The decks of a stock cage are filled with wires that run from front to back. This is the outermost wire on each side, where the frame's front corner is already curving inward.

Datum: the deck's hinge axis and its centreline.

- The wire runs 285 mm from the centreline, at the height of the axis.
- At the rear it meets a 16 mm round tube on the axis.
- At the front it meets the inside of the frame's corner, a radius of 50 mm centred 660 mm from the axis and 255 mm from the centreline.
- Cross bars lie below it at 165, 340 and 515 mm, with their tops 2.25 mm under the axis.
- It must be held at both ends and on every bar.
- Load: 245 N spread along it.
- Damp and wet use. 12,000 a year.

At this line the frame's inner wall stands at asin(30 / 50) = 36.9° to a square cut. On a 4.5 mm wire, a square end would leave a gap of 3.4 mm at one side, too wide to weld well. So the front end is sawn on the slant at 36.9° and lies flat against the corner; the rear end is square.

The wire is 4.5 mm in diameter, which lets it lie on the bars with its middle at the axis. It is 692 mm long along its middle, from the hinge tube's surface to the corner.

The longest span is the last one, 185 mm. Even as a simple beam it sees 0.354 x 185² / 8 = 1,510 N mm, or 169 MPa on 8.9 mm³. Cold-drawn wire, at least as strong as S355, takes that with a factor of two. The wire is welded in and zinc plated with the deck.

The model, in FreeCAD:

```python
"""Edge wire. Ends on the slant, in the frame's corner.

Drawn upright: z runs forward from the rear end, which lies 8 mm in front of the hinge axis,
and x points away from the deck's centreline, 285 mm out.
"""

from math import asin, cos, degrees, radians
import FreeCAD as App
import Part
from FreeCAD import Vector

deck_tube = 20
deck_bend = 60
deck_x = 315
deck_front = 720
deck_wire_d, deck_pitch, deck_bows = 4.5, 30, 9
hinge_d = 16

edge_x = deck_pitch * (deck_bows + 0.5)
wire_l = deck_front - (deck_tube + hinge_d) / 2
inner_bend = deck_bend - deck_tube / 2
edge_mitre = degrees(asin((edge_x - deck_x + deck_bend) / inner_bend))
edge_wire_l = wire_l - inner_bend * (1 - cos(radians(edge_mitre)))

offcut = Part.makeBox(
    4 * deck_wire_d,
    4 * deck_wire_d,
    2 * deck_wire_d,
    Vector(-2 * deck_wire_d, -2 * deck_wire_d, 0),
)
offcut.rotate(Vector(0, 0, 0), Vector(0, 1, 0), edge_mitre)
offcut.translate(Vector(0, 0, edge_wire_l))
wire = Part.makeCylinder(deck_wire_d / 2, edge_wire_l + deck_wire_d).cut(offcut)

result = wire
Part.show(result)
```
